This ring joins the output bearing of a humanoid robot's hip yaw drive to its motor housing, round a strain wave gear. Take the bearing's seating face as z = 0, with the motor at -z. The bearing's fixed ring is 90 mm across, with an 88 mm spigot 2.2 long on that face, and is held by twelve M4 × 20 screws on an 82 circle that reach 10.5 below it. Its turning ring, 66 across, ends flush with the same face. At z = -21.3 lies the gear's fixed ring; round it the motor housing has a 70 bore that stands 3 higher, and twelve M3 screws on a 62 circle clamp everything to it. The flexible gear cup inside is 50.5 across. The leg tilts the bearing with up to 230 N m, when roll and pitch peak together. The room is greased, and 100 are needed a year.

The two bolt circles decide the shape: a 70 mm nose for the motor side that flares to 90 for the bearing. I turn it from 6061, which keeps both centring diameters true to one axis; each has 0.01 mm of play. The flare is 11 thick, so the M4 screws get 10.5 mm of thread. At 230 N m the worst of them sees 4 × 230 / (12 × 0.082) = 930 N, and the worst M3 1,240 N.

The M3 screws must go in before the bearing covers them. Their heads lie in counterbores, 1.5 below the turning ring, and a recess 1 deep and 70 across keeps the housing itself off that ring. A lip 2 high round the rim centres the bearing's spigot. The 53.3 bore leaves 1.4 round the gear cup, which changes shape as it runs.

CAD program (FreeCAD, mm):

```python
"""Gear housing yaw. Here z = 0 lies 14 above the bearing's seating face, which is at z = -14; the motor is at -z."""

import math
import FreeCAD as App
import Part
from FreeCAD import Vector

CLEAR = {2: 2.4, 2.5: 2.9, 3: 3.4, 4: 4.5, 5: 5.5, 6: 6.6, 8: 9}
SINK = {2: 4.4, 2.5: 5, 3: 6, 4: 7.5, 5: 9.5, 6: 11, 8: 14}  # counterbore
LEAD_IN = 0.5
CLOSE = 0.01

nose, pcd, tie, tie_n = 70, 62, 3, 12
pd, cup, ring_h = 50.8, 21.3, 14
ring, race, race_pcd, race_screw, race_n = 66, 90, 82, 4, 12
flare, tie_sink = 11, 4.5
cup_z = -ring_h
spline_z = cup_z - cup


def polar(r, angle):
    return r * math.cos(math.radians(angle)), r * math.sin(math.radians(angle))


def bolt_circle(pcd, count, first=0):
    return [polar(pcd / 2, first + 360 * k / count) for k in range(count)]


def turn(*corners):
    """Revolves a section (radius, z) about z."""
    points = [Vector(r, 0, z) for r, z in corners]
    face = Part.Face(Part.makePolygon(points + points[:1]))
    return face.revolve(Vector(0, 0, 0), Vector(0, 0, 1), 360)


def holes(shape, points, d, start, end):
    return shape.cut([Part.makeCylinder(d / 2, start - end, Vector(x, y, end)) for x, y in points])


def sunk(shape, points, d, face, through, depth):
    """Counterbored holes for socket screws whose heads lie at face."""
    shape = holes(shape, points, CLEAR[d], face, through)
    return holes(shape, points, SINK[d], face, face - depth)


a, b, rim, lip = pd / 2 + 1.25, (nose - CLOSE) / 2, (race - CLOSE) / 2, race / 2 - 1 + CLOSE / 2

housing = turn(
    (a, spline_z),
    (b - LEAD_IN, spline_z),
    (b, spline_z + LEAD_IN),
    (b, cup_z - flare),
    (rim, cup_z - flare),
    (rim, cup_z + 2),
    (lip + 0.3, cup_z + 2),
    (lip, cup_z + 1.7),
    (lip, cup_z),
    (ring / 2 + 2, cup_z),  # clear of the output ring
    (ring / 2 + 2, cup_z - 1),
    (a, cup_z - 1),
)
housing = sunk(housing, bolt_circle(pcd, tie_n, 180 / tie_n), tie, cup_z, spline_z, tie_sink)
housing = holes(housing, bolt_circle(race_pcd, race_n, 180 / race_n), race_screw, cup_z, cup_z - flare)

result = housing
Part.show(result)
```
